A carrier's plastic tub is screwed by its rim to a steel deck frame, and this seal keeps spray out of the joint across one end. Take the screw row as datum. The steel flange above reaches 21 mm inboard of it and is at least 1,268 mm long. The tub's rim below ends 21 mm outboard; its flat starts about 10 mm inboard of the row and then curves down. The faces close to 3 mm apart. Four rivet nuts, at 150 and 450 mm each side of the middle, have heads 10.5 mm across that stand into the gap. Side seals meet this one along its inboard edge. The joint lies above the waterline, in rain and mud; 100 are needed a year.

The plastic rim won't be truly flat, so the seal has to follow it under light clamping from four screws. I use closed-cell foam 4 mm thick. The 3 mm gap squeezes it by a quarter, and closed cells don't soak up water.

The strip is 42 mm wide, the full overlap of the two flanges. Only the flat 31 mm or so is squeezed; the inner edge just reaches the side seals. At 1,250 mm long it stays inside the steel flange.

The four holes are 11 mm across, 0.25 mm clear of the nut heads all round, so no head holds the joint open. They lie on the strip's centreline, so it can be laid either way round. It is cut flat from sheet and needs no moulding tool.

CAD program (OpenSCAD, mm):

```openscad
// End rim gasket.

$fn = 96;

FOAM_T = 4;
NUT_HEAD = 10.5;
LONG_X = 625;
RIM_Y = 1445;
RIM_END_Y = 1424;
RIM_END_SCREWS = [150, 450];

function both(values) = [for (v = values, s = [-1, 1]) s * v];

linear_extrude(height = FOAM_T)
    difference() {
        square([2 * LONG_X, 2 * (RIM_Y - RIM_END_Y)], center = true);
        for (x = both(RIM_END_SCREWS))
            translate([x, 0])
                circle(r = NUT_HEAD / 2 + 0.25);
    }
```
